Side of an autosampler's electronics box; it also carries the beam on which a tower runs. Datum: y = 0 at the beam's rear face, z = 0 at the mounting plane; outer face 130 mm left of centre.

- Beam: M4 threads at z 174 and 220, 12.5 mm inboard.
- Foot rail outside: M4 at y -108, -20, 16; z 19.
- Two cross plates: M3 at y -82 and 66; z 29.5 and 37.5.
- Bulkhead: M3 at y -53; z 80 and 204.
- Bottle holder outside: M3 at y 54 and 79; z 50.
- Rear panel: inner face y -123.6; M3 screws at z 63 and 130, 9 mm inboard.
- Hood: slopes from y -63, z 233 to y -126, z 169.
- Cable grommet, 16 mm seat: y -23, z 118.
- Earth: the box holds 230 V, and the wall is earthed through its screws to the bulkhead and the rear cross plate, which are bare.
- Access to vials: clear ahead of y 33, from z 56 to the beam at 132.
- Worst load from the beam: 122 N rearward and 29 N m tipping back, at z 167.
- 400 a year.

One folded sheet can meet beam, panel and cross plates without separate brackets. I take 3.04 mm 5052, which bends well, cut by laser, folded and anodised. It has two inward flanges: 20 mm wide for the beam and 15.5 mm for the rear panel.

The beam tips on the flange's top edge at z 228. About that edge the moment is 29.2 - 0.122 × 61 = 21.8 N m, so the lower screw, 54 mm below, pulls 400 N. The moment grows round the bend until it reaches the middle of the wall's thickness, 11 mm from the screw; over 20 mm of flange, bending and pull come to 150 MPa there, against a yield near 190.

The same thickness takes six turns of M3 thread, so the panel's screws need no nuts. Their holes start 0.9 mm from the bend, which would pull them out of round, so they are drilled and tapped after folding. Holes for cross plates and bulkhead are countersunk, which keeps the outside flat. Anodising insulates, so the countersinks for the bulkhead and the rear cross plate are masked from it: the wall is earthed through them. Ahead of y 33 the wall drops to a lip at z 56: low enough to reach the vials, high enough for the bottle holder's screws. Reliefs at the flange ends keep the bends from tearing.

The part in CadQuery (millimetres):

```python
"""Left wall."""

import math
import cadquery as cq

SKIN = 0.91
SHEET = 1.52
WALL = 3.04
BLOCK = 7.94
BEND_R = 3.8
RELIEF = 1.5
BAR_H = 25.4
RAIL_H = 12.7
RAIL_Z = BAR_H - RAIL_H / 2
BOX_HALF, BOX_REAR, BOX_TOP, BOX_FOOT = 130, -126, 233, 9
BOX_IN = BOX_HALF - WALL
RIDGE_Y = -63
EAVES_Z = 169
ROOF_ANGLE = math.atan2(BOX_TOP - EAVES_Z, RIDGE_Y - BOX_REAR)
PANEL_OUT = BOX_REAR + SKIN
PANEL_IN = PANEL_OUT + SHEET
REAR_FLANGE, REAR_FLANGE_Z = 15.5, (28, 160)
BEAM_FLANGE, BEAM_FLANGE_Z = 20, (139, 228)
LIP_Y = 84
LIP_Z = 56
WALL_HOLE = (-23, 118)  # grommet
BULKHEAD_Y = -42
GROMMET_HOLE = 16
Y_REAR = -86
Y_FRONT = 62
SUPPORT_MID = Y_FRONT + BLOCK / 2
NEEDLE_Y = 66.5
WASH_Z = (44, 69)
BEAM_DEEP = 33
BEAM_Z = (132, 233)
CLEARANCE = {3: 3.4, 4: 4.5}
SUNK_HEAD = 6.72  # ISO 10642, M3

outer, inner, bend = -BOX_HALF, -BOX_IN, BEND_R + WALL
rear, front, top = PANEL_IN + bend, -bend, BOX_TOP - SKIN
drop = (SKIN + 0.1) / math.cos(ROOF_ANGLE)


def roof(y):
    return EAVES_Z - drop + (y - BOX_REAR) * math.tan(ROOF_ANGLE)


ridge, eaves = RIDGE_Y + (top - roof(RIDGE_Y)) / math.tan(ROOF_ANGLE), PANEL_OUT + 0.1
(low, high), (foot, head), toe = REAR_FLANGE_Z, BEAM_FLANGE_Z, Y_FRONT + BLOCK + 2

# The flat sheet, drawn in (y, z)
wall = (
    cq.Workplane("YZ", origin=(outer, 0, 0))
    .polyline([
        (rear + RELIEF, BOX_FOOT), (toe, BOX_FOOT), (toe, BAR_H + 1), (LIP_Y, WASH_Z[0]),
        (LIP_Y, LIP_Z), (BEAM_DEEP, LIP_Z), (BEAM_DEEP, BEAM_Z[0]),
        (front - RELIEF, BEAM_Z[0]), (front - RELIEF, foot), (front, foot), (front, head),
        (front - RELIEF, head), (front - RELIEF, top),
        (ridge, top), (eaves, roof(eaves)), (eaves, high + 3.5), (rear + RELIEF, high + 3.5),
        (rear + RELIEF, high), (rear, high), (rear, low), (rear + RELIEF, low),
    ])
    .close()
    .extrude(WALL)
)
for y, z, radius in [(LIP_Y, LIP_Z, 2), (BEAM_DEEP, LIP_Z, 3), (ridge, top, 2), (eaves, roof(eaves), 2)]:
    corner = cq.selectors.NearestToPointSelector((outer + WALL / 2, y, z))
    wall = wall.edges("|X").edges(corner).fillet(radius)

# The bent flanges, drawn in (x, y)
rear_flange = (
    cq.Workplane("XY", origin=(0, 0, low))
    .moveTo(outer, rear + 1)
    .lineTo(outer, rear)
    .tangentArcPoint((outer + bend, PANEL_IN), relative=False)
    .lineTo(outer + REAR_FLANGE, PANEL_IN)
    .lineTo(outer + REAR_FLANGE, PANEL_IN + WALL)
    .lineTo(outer + bend, PANEL_IN + WALL)
    .tangentArcPoint((inner, rear), relative=False)
    .lineTo(inner, rear + 1)
    .close()
    .extrude(high - low)
)
beam_flange = (
    cq.Workplane("XY", origin=(0, 0, foot))
    .moveTo(outer, front - 1)
    .lineTo(outer, front)
    .tangentArcPoint((outer + bend, 0), relative=False)
    .lineTo(outer + BEAM_FLANGE, 0)
    .lineTo(outer + BEAM_FLANGE, -WALL)
    .lineTo(outer + bend, -WALL)
    .tangentArcPoint((inner, front), relative=False)
    .lineTo(inner, front - 1)
    .close()
    .extrude(head - foot)
)
wall = wall.union(rear_flange).union(beam_flange)

# Grommet, rail and wash screw holes, at (y, z)
inside = cq.Workplane("YZ", origin=(inner, 0, 0))
wall = wall.copyWorkplane(inside).pushPoints([WALL_HOLE]).hole(GROMMET_HOLE, WALL)
wall = (
    wall.copyWorkplane(inside)
    .pushPoints([(-108, RAIL_Z), (-20, RAIL_Z), (16, RAIL_Z)])
    .hole(CLEARANCE[4], WALL)
)
wall = (
    wall.copyWorkplane(inside)
    .pushPoints([(NEEDLE_Y - 12.5, 50), (NEEDLE_Y + 12.5, 50)])
    .hole(CLEARANCE[3], WALL)
)

# Countersunk support and bulkhead screw holes, at (z, y)
wall = (
    wall.copyWorkplane(cq.Workplane("ZY", origin=(outer, 0, 0)))
    .pushPoints(
        [(z, y) for y in (Y_REAR + BLOCK / 2, SUPPORT_MID) for z in (29.5, 37.5)]
        + [(80, BULKHEAD_Y - 11), (204, BULKHEAD_Y - 11)]
    )
    .cskHole(CLEARANCE[3], SUNK_HEAD, 90)
)

# Beam screw holes, and threads for the panel and hem screws, at (x, z)
wall = (
    wall.copyWorkplane(cq.Workplane("XZ", origin=(0, -WALL, 0)))
    .pushPoints([(-117.5, 174), (-117.5, 220)])
    .hole(CLEARANCE[4], WALL)
)
wall = (
    wall.copyWorkplane(cq.Workplane("XZ", origin=(0, PANEL_IN, 0)))
    .pushPoints([(-121, 63), (-121, 130)])
    .hole(3, WALL)
)

result = wall
```
